We need one gear that serves on both shafts of a right-angle 1:1 drive in a seat actuator, turning at 180 rpm in grease. Measure from the point where the shaft axes cross. Both shafts are 9.96 mm, with a 3 mm cross hole 18 mm from the crossing. One shaft runs straight through the crossing; the other starts 8.5 mm from it.

On the through shaft a ball thrust washer, 10 x 24 mm with its ball track at 17 mm diameter, sits with its face 21 mm from the crossing. The gear is its shoulder and passes on 1,500 N, or 2,500 N in a jam. Torque is 1.6 N m, 2.7 N m in a jam. The housing leaves a room 26.5 mm round on the through shaft and 24.8 mm on the other. Shims will set the mesh. 20,000 a year.

At 20,000 a year a straight bevel gear is a pressing job: all its teeth open to one side, so the compact leaves the die finished but for the pin hole and the bore. I use sintered steel, hardened after drilling, and grind the bore last.

Eighteen teeth of module 1.25 give a 22.5 mm pitch circle and 24.3 mm over the tips, just inside the tighter room of 24.8 mm. The face is 5 mm, about a third of the cone distance, and leaves nearly 2 mm of metal over the bore at the small end. At mid-face the jam torque is 2,700 / 9.5 = 284 N, or roughly 160 MPa in the tooth root.

The hub is 18 mm across, so it backs the washer's 17 mm ball track, and ends 21 mm from the crossing. A 3 mm spring pin through it carries both torque and pull.

The model, in build123d:

```python
"""Bevel gear."""

import functools
import math
from build123d import *

EDGE = 0.5  # radius of the fillet where the hub meets the gear's back
GEAR_PIN_D = 3
BEVEL_MODULE, BEVEL_TEETH, BEVEL_FACE, BEVEL_BACKLASH = 1.25, 18, 5, 0.16
PRESSURE_ANGLE = 20
BEVEL_BORE, BEVEL_HUB_D = 10, 18  # the hub is the pull bearing's shoulder
BEVEL_BACK_AT, GEAR_PIN_AT, BEVEL_END_AT = 15, 18, 21
BEVEL_CONE = BEVEL_MODULE * BEVEL_TEETH / 2 * math.sqrt(2)
BEVEL_TIP_R = (BEVEL_CONE + BEVEL_MODULE) / math.sqrt(2)


def polar(radius, degrees):
    return radius * math.cos(math.radians(degrees)), radius * math.sin(math.radians(degrees))


def outline(points, plane=Plane.XY):
    with BuildSketch(plane) as sketch:
        with BuildLine():
            Polyline(*points, close=True)
        make_face()
    return sketch.sketch


def half_section(points, frame=Plane.XY):
    """Half the section of a round piece, from (radius, z) points; it is revolved about the frame's z."""
    return outline(points, Plane(frame.origin, x_dir=frame.x_dir, z_dir=-frame.y_dir))


def involute(angle):
    return math.tan(angle) - angle


def tooth_half_angle(radius, pitch_r, thickness, pressure):
    """Half the angle, in degrees, that an involute tooth takes up at this radius."""
    base_r = pitch_r * math.cos(pressure)
    return math.degrees(thickness / 2 / pitch_r + involute(pressure) - involute(math.acos(min(base_r / radius, 1))))


def radial(angle, radius, z):
    """A place on a round piece, with its z pointing outward."""
    return Rot(0, 0, angle) * Pos(radius, 0, z) * Rot(0, 90, 0)


def bevel_gap(scale):
    """The gap between two teeth, on the back cone at this share of the cone distance."""
    pressure, half_pitch = math.radians(PRESSURE_ANGLE), 180 / (BEVEL_TEETH * math.sqrt(2))
    thickness = math.pi * BEVEL_MODULE / 2 - BEVEL_BACKLASH / 2
    radii = [BEVEL_CONE + BEVEL_MODULE * k for k in (-0.6, 0.3, 1.25)]
    flank = [polar(r, half_pitch - tooth_half_angle(r, BEVEL_CONE, thickness, pressure)) for r in radii]
    flank = [((x - BEVEL_CONE) * scale, y * scale) for x, y in flank]
    root = (-1.25 * BEVEL_MODULE * scale, flank[0][1] - 0.15 * scale)
    reach = BEVEL_CONE * scale / math.sqrt(2)
    with BuildSketch(Plane((reach, 0, reach), x_dir=(1, 0, -1), z_dir=(1, 0, 1))) as gap:
        with BuildLine():
            Polyline((root[0], 0), root, flank[0])
            ThreePointArc(*flank)
            Line(flank[2], (flank[2][0], 0))
            mirror(about=Plane.XZ)
        make_face()
    return gap.sketch


def bevel_blank():
    inner = 1 - BEVEL_FACE / BEVEL_CONE
    tip, root = (BEVEL_TIP_R, (BEVEL_CONE - BEVEL_MODULE) / math.sqrt(2)), [(BEVEL_CONE + k * BEVEL_MODULE) / math.sqrt(2) for k in (-1.4, 1.4)]
    return [(BEVEL_BORE / 2, root[1] * inner), (root[0] * inner, root[1] * inner), (tip[0] * inner, tip[1] * inner), tip, (BEVEL_TIP_R, BEVEL_BACK_AT + 0.3),
            (BEVEL_HUB_D / 2, BEVEL_BACK_AT + 0.3), (BEVEL_HUB_D / 2, BEVEL_END_AT), (BEVEL_BORE / 2, BEVEL_END_AT)]


@functools.cache
def bevel_compact():
    """The gear as it leaves the press, with z = 0 at its cone's apex."""
    with BuildPart() as gap:
        loft([bevel_gap(0.6), bevel_gap(1.25)], ruled=True)
    with BuildPart() as gear:
        revolve(half_section(bevel_blank()), Axis.Z)
        fillet(gear.edges().filter_by(lambda e: e.geom_type == GeomType.CIRCLE and abs(e.radius - BEVEL_HUB_D / 2) < 0.01).sort_by(Axis.Z)[0], EDGE)
        with PolarLocations(0, BEVEL_TEETH):
            add(gap.part, mode=Mode.SUBTRACT)
    return gear.part


with BuildPart() as gear:
    add(bevel_compact())
    with Locations(radial(90, 0, GEAR_PIN_AT)):
        Cylinder(GEAR_PIN_D / 2, 2 * BEVEL_HUB_D, mode=Mode.SUBTRACT)

result = gear.part
```
